- Needed: 80 a year, two per instrument, to join a formed front shell of flame-retardant ABS (V0) to the aluminium frame at two levels. The housing encloses mains parts.
- Datum: the middle of the frame plate's straight front edge.
- The shell's inner face bows forward with a radius of 1,804 mm; its foremost point is 37 mm ahead of the datum. Its corners begin to curve about 210 mm either side.
- Both frame plates have M5 screw positions 13 mm behind the edge, 85 mm either side.
- At the lower plate the screws come up from below and must find their thread in this part. At the upper plate they pass down through it into the plate.
- On the upper plate a spill basin begins 35 mm behind the edge and must stay open.
- An air regulator overhangs the upper plate from 9 mm behind the edge, 109 to 143 mm to the right of the datum. Its underside is 11 mm above the plate.
- Load: 100 N pushed against the shell. Indoor use.

Since the shell is ABS V0, the rib is ABS V0 too, and the two bond with one glue without screws showing at the front. I mill it from 10 mm sheet; at 80 a year a mould would not pay.

The front edge follows the shell's bow over 380 mm, stopping before the corners curve. That gives a glue face of 380 x 10 = 3,800 mm², so 100 N is only 0.03 MPa. The rear edge lies 27 mm behind the plate's edge: enough to surround the screws, and 8 mm short of the basin. At 10 mm thick, the upper rib passes 1 mm under the regulator.

One shape serves both levels. Its two holes are 6 mm through. In the lower rib they take 8 mm long M5 inserts; in the upper they clear the M5 screws, whose heads bear on washers.

The part in FreeCAD (millimetres):

```python
"""Shell rib. x runs to the rear, y to the left, z up from the rib's underside.

The brief's datum, the middle of the plate's front edge, lies at x = -235, y = 0.
"""

import math
import FreeCAD as App
import Part
from FreeCAD import Vector

HALF_W, FRONT_X = 255, -275
WALL = 3
CORNER_R, BOW = 50, 12
BOW_R = ((HALF_W - CORNER_R) ** 2 + BOW ** 2) / (2 * BOW) + CORNER_R
SHELL_RIB_T = 10
SHELL_RIB_X = -222
SHELL_RIB_Y = 85
INSERT_D = 6
SIDES = (-1, 1)


def drill(shape, points, d, depth):
    return shape.cut([Part.makeCylinder(d / 2, depth, p) for p in points])


SHELL_RIB_BOLTS = [Vector(SHELL_RIB_X, s * SHELL_RIB_Y, 0) for s in SIDES]

half, rear = 190, SHELL_RIB_X + 14
tip = FRONT_X + WALL
bow_r = BOW_R - WALL
end = tip + bow_r - math.sqrt(bow_r ** 2 - half ** 2)

front_left, front_right = Vector(end, half, 0), Vector(end, -half, 0)
rear_left, rear_right = Vector(rear, half, 0), Vector(rear, -half, 0)
outline = Part.Wire([
    Part.Arc(front_left, Vector(tip, 0, 0), front_right).toShape(),
    Part.makeLine(front_right, rear_right),
    Part.makeLine(rear_right, rear_left),
    Part.makeLine(rear_left, front_left),
])
rib = Part.Face(outline).extrude(Vector(0, 0, SHELL_RIB_T))

rear_edges = [e for e in rib.Edges
              if e.BoundBox.ZLength > SHELL_RIB_T / 2 and abs(e.CenterOfMass.x - rear) < 0.01]
rib = rib.makeFillet(5, rear_edges)
rib = drill(rib, SHELL_RIB_BOLTS, INSERT_D, SHELL_RIB_T)  # inserts in the lower rib, screws through the upper

result = rib
Part.show(result)
```
